- Holds a USB-C socket in the toe wall of a foot pedal, with the socket's mouth flush with its outer face.
- Socket: steel shell 8.94 x 3.16 mm with round ends, 7.4 mm long. Behind it comes a soldered card, 8 x 1 x 6 mm, with a 5 x 1.6 mm slot through it. At least the last 2.5 mm of the card stays free for four leads.
- Wall: ABS, 2 mm thick. Its hole is 12.1 mm across with a flat 5.25 mm from the centre.
- Plug bodies up to 12.35 x 6.5 mm come up against the outer face.
- Plugging in and pulling out: about 20 N each way. The socket must neither turn nor come loose.
- It is fitted from outside, before the pedal is closed; the inside is open from below at that stage.
- Dry rooms, 20,000 a year.

Push and pull each need a face on the wall. An 18.5 mm flange, 2.6 mm thick, bears on the outside when a plug goes in. Behind the wall, a 1.4 mm wide groove, 10 mm across at its bottom, takes a standard E-clip that bears on the inside when the plug comes out. A 1.25 mm groove would leave the wall and the 1.2 mm clip only 0.05 mm to spare, so a wall moulded 0.1 mm too thick, which is common, would keep the clip out. The wider groove leaves 0.2 mm, so the clip still goes in behind such a wall. In a 2 mm wall the bezel can shift in and out by that 0.2 mm, but the clip still holds it. The 12 mm neck has a flat that stops it turning.

The bezel is moulded straight over the socket. Rigid PVC flows at about 190 °C, below the melting point of lead-free solder, so the card's joints survive. It fills the slot in the card, which locks the socket in without relying on adhesion.

The mould parts through the axis, so neck and groove need no slides, and the end faces lean 0.5° for release. The flange's edge is rounded by 2 mm, which still leaves a flat face wider than the largest plug. The neck ends 8 mm behind the flange and leaves 2.8 mm of card bare.

The model, in CadQuery:

```python
"""Port bezel. A round-edged flange and a grooved neck; their end faces take the draft."""

from math import radians, sqrt, tan
import cadquery as cq

WALL = 2
RIB_DRAFT = 0.5
BEZEL_D = 18.5
BEZEL_T = 2.6
BEZEL_EDGE = 2
NECK_D, NECK_FLAT, NECK_PLAY, BEZEL_L = 12, 5.2, 0.05, 8
RING_GROOVE = 10
RING_T = 1.2
RING_PLAY = 0.2  # lets the clip in behind a wall moulded too thick
USB = (8.34, 2.56)
USB_SHELL = 0.3
USB_L = 7.4
USB_CARD = (8, 1, 6)
USB_KEY = (5, 1.6)


def rise(run, angle):
    return run * tan(radians(angle))


def level(z):
    return cq.Workplane("XY", origin=(0, 0, z))


def neck():
    """The bezel's neck, with a flat against turning."""
    r = NECK_D / 2
    x = sqrt(r**2 - NECK_FLAT**2)
    return (
        cq.Workplane("XY")
        .moveTo(x, NECK_FLAT)
        .threePointArc((0, -r), (-x, NECK_FLAT))
        .close()
        .extrude(BEZEL_L + WALL, both=True)
    )


def usb_body():
    """The socket's outside: shell and solder card. The mouth is toward +z."""
    shell = (
        level(BEZEL_T)
        .slot2D(USB[0] + 2 * USB_SHELL, USB[1] + 2 * USB_SHELL)
        .extrude(-USB_L)
    )
    card = level(BEZEL_T - USB_L - USB_CARD[2]).box(*USB_CARD, centered=(True, True, False))
    key = (  # the bezel flows through this slot and holds the socket against the plug's pull
        cq.Workplane("XZ")
        .center(0, BEZEL_T - USB_L - USB_KEY[1])
        .slot2D(*USB_KEY)
        .extrude(USB_CARD[1], both=True)
    )
    return shell.union(card.cut(key))


def parted(z0, z1):
    """A slab between two levels of the bezel, with draft to both sides of its parting line."""
    lean = rise(BEZEL_D, RIB_DRAFT)
    return (
        cq.Workplane("YZ")
        .polyline([
            (0, z0), (BEZEL_D, z0 + lean), (BEZEL_D, z1 - lean),
            (0, z1), (-BEZEL_D, z1 - lean), (-BEZEL_D, z0 + lean),
        ])
        .close()
        .extrude(BEZEL_D, both=True)
    )


# groove for the E-clip
groove = level(-WALL).circle(NECK_D).circle(RING_GROOVE / 2).extrude(-RING_T - RING_PLAY)

result = (
    cq.Workplane("XY")
    .cylinder(2 * (BEZEL_T + NECK_PLAY), BEZEL_D / 2)
    .faces(">Z")
    .edges()
    .fillet(BEZEL_EDGE)
    .intersect(parted(0, BEZEL_T))
    .union(neck())
    .intersect(parted(-BEZEL_L, BEZEL_T))
    .cut(groove)
    .cut(usb_body())
)
```
